A dry air pump has a piston fixed rigidly to its rod, so it rocks as it travels. This part is the sliding seal between piston and cylinder.
- Cylinder: 60 mm bore, hard-anodised aluminium, no lubricant.
- Piston: a flat seat up to 58 mm across. A clamp disc with a 43.7 mm spigot holds the seal down; the spigot's length will be cut to suit the seal. Above the seal's clamped part the disc's flank widens from 56.2 to 57.6 mm over 4.1 mm.
- Motion: 10 mm stroke at 1,725 rpm, rocking 3.4° each way.
- At top centre the valve plate is 5.8 mm above the piston's seat.
- Pressure above the seal runs from 0.92 bar below atmosphere to 7.5 bar above it. It must seal both ways and make up for its own wear.
- 10,000 a year, plus spares.

With no oil and a peak sliding speed of about 0.9 m/s (5 mm × 181 rad/s), I choose a filled, wear-resistant PTFE. A stiff piston ring can't follow the rocking; a thin lip can.

The cup starts as a flat ring, 1 mm thick with a 44 mm hole, parted off a tube. Its rim is then formed up hot. PTFE remembers the flat shape, so the lip keeps trying to open outwards as it wears. That matters on the suction stroke, when the air pushes the lip away from the bore; under pressure the air helps it.

The lip's edge is 60.7 mm across, 0.35 mm a side more than the bore. The heel is only 58.2 mm. At full lean it shifts 5 × sin 3.4° = 0.3 mm off centre and still clears the wall by 0.6 mm, so only the edge rubs. The lip stands 5 mm above the seat, below the valve plate's 5.8 mm.

CAD program (FreeCAD, mm):

```python
"""Piston cup."""

import FreeCAD as App
import Part
from FreeCAD import Vector

BORE = 60
CUP_D, CUP_HEEL_D, CUP_T, CUP_H, CUP_HOLE, CUP_BEND_R = BORE + 0.7, BORE - 1.8, 1, 5, 44, 1  # only the lip's edge touches the bore

heel, edge = CUP_HEEL_D / 2, CUP_D / 2
inner_heel = heel - 0.85 * CUP_T


def circles_at(shape, radius, z):
    return [
        e for e in shape.Edges
        if isinstance(e.Curve, Part.Circle)
        and abs(e.Curve.Radius - radius) < 1e-5
        and abs(e.Curve.Center.z - z) < 1e-5
    ]


profile = Part.Face(Part.makePolygon([
    Vector(CUP_HOLE / 2, 0, 0),
    Vector(heel, 0, 0),
    Vector(edge, 0, CUP_H),
    Vector(edge - CUP_T, 0, CUP_H),
    Vector(inner_heel, 0, CUP_T),
    Vector(CUP_HOLE / 2, 0, CUP_T),
    Vector(CUP_HOLE / 2, 0, 0),
]))

cup = profile.revolve(Vector(0, 0, 0), Vector(0, 0, 1), 360)
cup = cup.makeFillet(CUP_BEND_R + CUP_T, circles_at(cup, heel, 0))
cup = cup.makeFillet(CUP_BEND_R, circles_at(cup, inner_heel, CUP_T))

result = cup
Part.show(result)
```
